Design the body tube of a servo motor, 20,000 a year. It holds the stator against 7.16 N m, passes on 70 W of heat and keeps water out. From its front face, y up: end pieces butt on at 0 and 106 mm, the front one with a 74 mm spigot 4.5 mm long, the rear one with a 75 mm recess 4.5 mm deep. Four M4 screws run through at (−22, 36) and its quarter turns; a 3 mm dowel at (20.3, 36.3) joins each end. The steel stator is 74.1 mm across, from 15.5 to 60.5 mm; terminals 70.5 mm across follow, to 72.1 mm. M6 heads at (±31.8, ±31.8) need a driver from behind. On top, a hood with two M3 screws at x ±15.5, 64 mm back, covers a 12 × 3.4 mm plug entering at 72.7 mm, an M3 earth screw at 65 mm (x −1) and a 3 mm stator pin at 57.5 mm. It must stay within 80 mm square.

The outline is the same from the front face to the rear lip, so I saw it from a 6063 extrusion and machine the inside and the lip. Reliefs of 9 mm radius run past the M6 heads and stay 5.8 mm from their axes. That leaves about 2 mm of wall there and 3 mm at the flats. Each side runs further toward one corner, where a lobe takes a long screw.

The 74 mm seat ends at a shoulder that stops the stator. Behind it the bore is 72 mm, so the terminals pass, with a 0.3 mm lead-in against scraping. It narrows to 71 mm at the rear, which keeps 1.2 mm of metal under the O-ring groove of the 75 mm lip. Heat eases the stator's fit, so a radial hole takes its pin. The plug's window is 15 × 5 mm. Pin, window and earth thread all open under the hood; the hood's own threads are blind, so no water follows them.

CAD program (FreeCAD, mm):

```python
"""Frame. z = 0 is its front face; stations are counted from the motor's mounting face, 8 mm (FLANGE_T) in front of it."""

import math
import FreeCAD as App
import Part
from FreeCAD import Vector

SIDE = 80
HALF = SIDE / 2
FLANGE_T = 8
FRAME_END = 114  # seam between frame and rear bracket
FLAT_PLAIN = 24
FLAT_LOBE = 25.8
RELIEF_R, EDGE_R = 9, 1.8  # the corner reliefs stand 5.8 from the M6 mounting screws: room for the head, its float and the extrusion's scatter
TIE_AT = (-22, 36)
TIE_HOLE = 4.5
DOWEL_AT = (20.3, 36.3)
DOWEL_D = 3
DOWEL_L = 8
DOWEL_OUT = 3
LEAD_IN, SPIGOT_PLAY = 0.5, 0.03
GLAND_W = 1.5
GLAND_DEPTH = 0.78
GLAND_LAND = 1
STATOR_D = 74
FRAME_BORE = 71
TERMINAL_BORE, TERMINAL_BORE_END, SHOULDER_EDGE = 72, 84, 0.3  # bored with the seat, so that the terminals' sleeve passes the shoulder unscraped
PIN_AT = 65.5
PIN_D = 3
FRAME_LIP_D, FRAME_LIP_L = 75, 4
FRAME_L = FRAME_END - FLANGE_T
SHEET = 0.5
SHEETS = 90
STACK_AT = 23.5
STACK = SHEET * SHEETS
STACK_END = STACK_AT + STACK
PRESS = 0.02
BLOCK_SCREW_AT, BLOCK_SCREW_SPAN = 72, 31
BLOCK_THREAD_L = 4.8
BLOCK_HOLE_L = 5.8
WINDOW_AT, WINDOW_L, WINDOW_W, WINDOW_EDGE = 80.5, 15, 5, 0.3
EARTH_AT = (-1, 73)  # across, station


def turned(point, degrees):
    """The point, turned about the axis; a third figure (a corner's radius) is kept."""
    c, s = math.cos(math.radians(degrees)), math.sin(math.radians(degrees))
    return (point[0] * c - point[1] * s, point[0] * s + point[1] * c, *point[2:])


def fourfold(*points):
    return [turned(p, 90 * k) for k in range(4) for p in points]


def lean(height, degrees):
    return height * math.tan(math.radians(degrees))


def outline(corners):
    """A face through square corners (x, y, radius)."""
    arcs = []
    for before, (x, y, radius), after in zip(corners[-1:] + corners[:-1], corners, corners[1:] + corners[:1]):
        corner = Vector(x, y, 0)
        a = (Vector(before[0], before[1], 0) - corner).normalize()
        b = (Vector(after[0], after[1], 0) - corner).normalize()
        middle = corner + (a + b) * (radius * (1 - math.sqrt(0.5)))
        arcs.append((corner + a * radius, middle, corner + b * radius))
    edges = []
    for arc, following in zip(arcs, arcs[1:] + arcs[:1]):
        edges += [Part.Arc(*arc).toShape(), Part.makeLine(arc[2], following[0])]
    return Part.Face(Part.Wire(edges))


def revolved(corners):
    """Half a section (radius, z), revolved about z."""
    points = [Vector(r, 0, z) for r, z in corners]
    return Part.Face(Part.makePolygon(points + points[:1])).revolve(Vector(0, 0, 0), Vector(0, 0, 1), 360)


def spigot(d, root, length):
    """Half section of a spigot from its root to its end, with the O-ring's groove and a lead-in."""
    r, groove, end = (d - SPIGOT_PLAY) / 2, root + GLAND_LAND, root + length
    floor = d / 2 - GLAND_DEPTH
    return [(r, root), (r, groove), (floor, groove), (floor, groove + GLAND_W), (r, groove + GLAND_W), (r, end - LEAD_IN), (r - LEAD_IN, end)]


FRAME_OUTLINE = fourfold((FLAT_PLAIN, HALF, EDGE_R), (-FLAT_LOBE, HALF, EDGE_R), (-FLAT_LOBE, FLAT_PLAIN, RELIEF_R))


def on_top(across, station):
    """A place on the frame's top face, in the frame's coordinates, with z pointing up."""
    return App.Placement(Vector(across, HALF, station - FLANGE_T), App.Rotation(Vector(1, 0, 0), -90))


def frame_bore():
    """Half section from the front: the stator's seat, its shoulder with a lead-in, and the room round the terminals."""
    seat, room, shoulder, end = STATOR_D / 2, TERMINAL_BORE / 2, STACK_END - FLANGE_T, TERMINAL_BORE_END - FLANGE_T
    return [(seat, LEAD_IN), (seat, shoulder), (room + SHOULDER_EDGE, shoulder), (room, shoulder + SHOULDER_EDGE), (room, end), (FRAME_BORE / 2, end)]


def blind_hole(d, depth):
    """Below z = 0, with the drill's point."""
    return revolved([(0, 0), (d / 2, 0), (d / 2, -depth), (0, -depth - lean(d / 2, 31))])


def tapped_hole(d, pitch, length, depth):
    """A blind thread below z = 0, with its core hole and the drill's point."""
    core = (d - pitch) / 2
    return revolved([(0, 0), (d / 2, 0), (d / 2, -length), (core, -length), (core, -depth), (0, -depth - lean(core, 31))])


end = FRAME_L + FRAME_LIP_L
frame = outline(FRAME_OUTLINE).extrude(Vector(0, 0, end))
for x, y in fourfold(TIE_AT):
    frame = frame.cut(Part.makeCylinder(TIE_HOLE / 2, end, Vector(x, y, 0)))

# Turned: the stator's seat, the terminals' room, and the lip that centres the rear bracket
frame = frame.common(revolved([
    (STATOR_D / 2 + LEAD_IN, 0), (SIDE, 0), (SIDE, FRAME_L), *spigot(FRAME_LIP_D, FRAME_L, FRAME_LIP_L), (FRAME_BORE / 2, end),
    *frame_bore()[::-1]])).removeSplitter()

dowel_hole = blind_hole(DOWEL_D - PRESS, DOWEL_L - DOWEL_OUT + 1)
for z, flip in ((0, 180), (FRAME_L, 0)):
    place = App.Placement(Vector(*DOWEL_AT, z), App.Rotation(Vector(1, 0, 0), flip))
    frame = frame.cut(dowel_hole.transformed(place.toMatrix()))

# Window for the phases' plug, with its lead-in
r = WINDOW_W / 2
s = WINDOW_L / 2 - r
slot = Part.Face(Part.Wire([
    Part.makeLine(Vector(-s, -r, 0), Vector(s, -r, 0)),
    Part.Arc(Vector(s, -r, 0), Vector(s + r, 0, 0), Vector(s, r, 0)).toShape(),
    Part.makeLine(Vector(s, r, 0), Vector(-s, r, 0)),
    Part.Arc(Vector(-s, r, 0), Vector(-s - r, 0, 0), Vector(-s, -r, 0)).toShape(),
]))
window = slot.extrude(Vector(0, 0, -10))
frame = frame.cut(window.transformed(on_top(0, WINDOW_AT).toMatrix()))
rim = [
    e for e in frame.Edges
    if abs(e.CenterOfMass.y - HALF) < 0.001
    and abs(e.CenterOfMass.x) < WINDOW_L / 2 + 0.1
    and abs(e.CenterOfMass.z - (WINDOW_AT - FLANGE_T)) < WINDOW_W / 2 + 0.1
]
frame = frame.makeChamfer(WINDOW_EDGE, rim)

frame = frame.cut(Part.makeCylinder(PIN_D / 2, 10, on_top(0, PIN_AT).Base, Vector(0, -1, 0)))
frame = frame.cut(Part.makeCylinder(3 / 2, 10, on_top(*EARTH_AT).Base, Vector(0, -1, 0)))  # M3
block_hole = tapped_hole(3, 0.5, BLOCK_THREAD_L, BLOCK_HOLE_L)
for side in (-1, 1):
    place = on_top(side * BLOCK_SCREW_SPAN / 2, BLOCK_SCREW_AT)
    frame = frame.cut(block_hole.transformed(place.toMatrix()))

result = frame
Part.show(result)
```
